- The upper side wall of a camera robot's carriage, on the side without sockets.
- Datum: carriage middle x = 0, deck top z = 0.
- Covers the edges of two end walls whose outer faces are at x = ±545.
- Below it a skirt ends at z = 41.5. Two corner brackets bridge the seam from outside; they reach up to z = 163.
- Above it a hood starts at z = 251. Its lip hangs outside, with M5 screws at x = −460, 0, 460, z = 238.
- Fork pockets end on its inner face: clear opening 142 by 52, corner radius 4, centres x = ±315, z = 201.
- A grease gun must pass at x = ±495, z = 109. Covers of 76 by 88 close these places, with M5 screws at x = ±520, z = 79, 109, 139.
- Load: knocks from fork tines. 25 a year.

Nothing heavy hangs on this wall, so its thickness comes from the screws: nine M5 threads need some depth, and 5 mm S235 plate gives them six turns. Thinner sheet would need a nut behind each.

The blank is a plain rectangle, 1,090 by 202.5, laser-cut and then drilled and tapped. It starts at z = 44.5, which leaves an even 3 mm seam above the skirt, and ends 4 below the hood.

The two fork openings match the pockets' inside exactly. A tine then meets no step on its way in, and the wall can be welded round the pocket's end. The service openings, 34 by 68 with 8 mm corners, lie beside their screws, so each cover needs only one row of three. The guide blocks themselves are out of a grease gun's reach: they are bolted under the deck, a closed 20 mm plate, and the openings begin 75 above its top. So the deck's designer is asked for a 12.5 mm hole at x = ±495, 37 behind this wall's inner face, with a 12 by 3 steel pipe welded into it. The pipe holds a nipple at z = 109 that faces out through the opening, and a hose under the deck joins it to the block. A gun pushed on with 100 N stresses this pipe to 69 MPa; a 6 by 1 pipe would see 640 and bend. Without these pipes the openings serve nothing.

Hands meet the outline and the openings, so these get a 0.5 chamfer on both faces. The tapped holes keep their edges.

The part in build123d (millimetres):

```python
"""Front wall, drawn flat: x is the carriage's, y is the height above the floor (the deck's top is at y = 279), and z runs outward from the inner face."""

import math
from types import SimpleNamespace as Sizes
from build123d import *

SCREW_HOLE = 21  # smaller holes in a plate take screws or pins, and keep their edge
EDGE_BREAK = 0.5
CAR_X = 545
WALL_T = 5
SEAM_Z = 322
WALL_TOP = 526
FORK, FORK_X, FORK_Z = (150, 60, 4), 315, 450  # pockets for a fork lift
HOOD_LIP_SCREWS = (-460, 0, 460)
HOOD_SCREW_Z = 517
CORNER_COVER = Sizes(size=(76, 88, 3), at=(506, 388), screws=[(14, z) for z in (-30, 0, 30)])  # they close the service openings
CORNER_WINDOW = (34, 68, (-11, 0))  # the opening behind a cover, for a grease gun; its place is from the cover's middle
CUT = Mode.SUBTRACT
LOW = (Align.CENTER, Align.CENTER, Align.MIN)


def corners(x, y, centre=(0, 0)):
    return [(centre[0] + sx * x, centre[1] + sy * y) for sx, sy in ((1, 1), (-1, 1), (-1, -1), (1, -1))]


def outline(points):
    """A face through corners (x, y) or (x, y, radius)."""
    runs = []
    for before, p, after in zip([points[-1], *points], points, [*points[1:], points[0]]):
        at, r = Vector(p[:2]), p[2] if len(p) > 2 else 0
        a, b = (Vector(before[:2]) - at).normalized(), (Vector(after[:2]) - at).normalized()
        half = math.radians(a.get_angle(b)) / 2
        runs.append((at + a * r / math.tan(half), at + (a + b).normalized() * (r / math.sin(half) - r), at + b * r / math.tan(half)) if r else (at,))
    return chain(runs)


def chain(runs):
    """A face from corners and three-point arcs, with straight lines between them."""
    edges = []
    for run, after in zip(runs, [*runs[1:], runs[0]]):
        edges += [Edge.make_three_point_arc(*run)] if len(run) == 3 else []
        edges += [Edge.make_line(run[-1], after[0])] if (after[0] - run[-1]).length > 1e-6 else []
    face = Face(Wire(edges))
    return face if face.normal_at().Z > 0 else -face


def rounded(w, h, r, centre=(0, 0), turn=0):
    return Pos(*centre) * Rot(0, 0, turn) * outline([(*p, r) for p in corners(w / 2, h / 2)])


def block(x, y, z, mode=Mode.ADD):
    with Locations((sum(x) / 2, sum(y) / 2, sum(z) / 2)):
        Box(abs(x[1] - x[0]), abs(y[1] - y[0]), abs(z[1] - z[0]), mode=mode)


def rod(d, z0, z1, at=((0, 0),), plane=Plane.XY, mode=Mode.ADD):
    with Locations(*[plane.location * Pos(*p, min(z0, z1)) for p in at]):
        Cylinder(d / 2, abs(z1 - z0), align=LOW, mode=mode)


def bore(d, z0, z1, at=((0, 0),), plane=Plane.XY):
    rod(d, z0, z1, at, plane, CUT)


def prism(face, z0, z1, plane=Plane.XY, mode=Mode.ADD, taper=0):
    """Extrudes a face from the height z0 to z1; with a taper it narrows on its way."""
    extrude(plane.location * Pos(0, 0, z0) * (face if z1 > z0 else -face), amount=abs(z1 - z0), taper=taper, mode=mode)


def break_edges(builder):
    """Chamfers a plate's outline and windows on both faces; its screw holes are left."""
    faces = builder.faces().filter_by(Plane.XY).sort_by(Axis.Z)
    chamfer([e for face in (faces[0], faces[-1]) for wire in face.wires() if wire.length > math.pi * SCREW_HOLE for e in wire.edges()], EDGE_BREAK)


def corner_cover_places():
    """On a side wall; the one at -x is turned half round, so that its screws too lie toward the end."""
    x, z = CORNER_COVER.at
    return [Pos(end * x, z) * Rot(0, 0, 90 - 90 * end) for end in (-1, 1)]


WALL_SCREWS = [tuple((place * Pos(*at)).position)[:2] for place in corner_cover_places() for at in CORNER_COVER.screws]


def side_wall():
    w, h, wall = FORK
    block((-CAR_X, CAR_X), (SEAM_Z + 1.5, WALL_TOP), (0, WALL_T))
    for x in (-FORK_X, FORK_X):
        prism(rounded(w - 2 * wall, h - 2 * wall, wall, (x, FORK_Z + h / 2)), 0, WALL_T, mode=CUT)
    bore(5, 0, WALL_T, [(x, HOOD_SCREW_Z) for x in HOOD_LIP_SCREWS])
    for place in corner_cover_places():
        prism(rounded(*CORNER_WINDOW[:2], 8, CORNER_WINDOW[2]), 0, WALL_T, Plane(place), CUT)
    bore(5, 0, WALL_T, WALL_SCREWS)


with BuildPart() as p:
    side_wall()
    break_edges(p)

result = p.part
```
